The hollow upper arm of our robot has a round service opening at the elbow, through which a fitter reaches the cable harness. It needs a lid. The opening is 130 mm across, in a flat machined seat 168 mm across. The iron round it is thick enough for blind threads up to M6, and has not been drilled yet. A rubber gasket, 1 mm thick when squeezed, lies between. There is no load except a knock from a beam or a tool, but water jets and grinding dust must stay out. It is opened only when the harness is changed. One per arm, so 800 a year.

Nothing here needs shape, so the lid is a flat disc of mild steel, laser-cut, tumbled and painted. Steel 3 mm thick stands up to knocks and stays flat between its screws.

At 166 mm across it keeps just inside the 168 mm seat and overlaps the opening by 18 mm all round. That is wide enough for a screw hole with rubber on both sides of it. Six M5 screws on a 150 mm circle stand 75 mm apart and press the gasket evenly. The holes are 5.5 mm and are cut with the outline, so the laser does all the work. With the gasket, each screw clamps 4 mm. The disc has no handle or hinge, since it comes off so seldom.

The part in FreeCAD (millimetres):

```python
"""Arm cover."""

import math
import FreeCAD as App
import Part
from FreeCAD import Vector

CLEARANCE = {3: 3.4, 4: 4.5, 5: 5.5, 6: 6.6, 8: 9, 10: 11, 12: 13.5, 16: 18}


def polar(r, angle):
    return r * math.cos(math.radians(angle)), r * math.sin(math.radians(angle))


def ring(d, count, start=0):
    return tuple(polar(d / 2, start + 360 * k / count) for k in range(count))


ARM_COVER = dict(d=166, t=3, screws=dict(m=5, grip=4, spots=ring(150, 6, 30)))


def cleared(shape, screws):
    """Clearance holes ahead of a joint face."""
    r = CLEARANCE[screws["m"]] / 2
    return shape.cut([Part.makeCylinder(r, screws["grip"], Vector(x, y, 0)) for x, y in screws["spots"]])


cover = Part.makeCylinder(ARM_COVER["d"] / 2, ARM_COVER["t"])
cover = cleared(cover, ARM_COVER["screws"])

result = cover
Part.show(result)
```
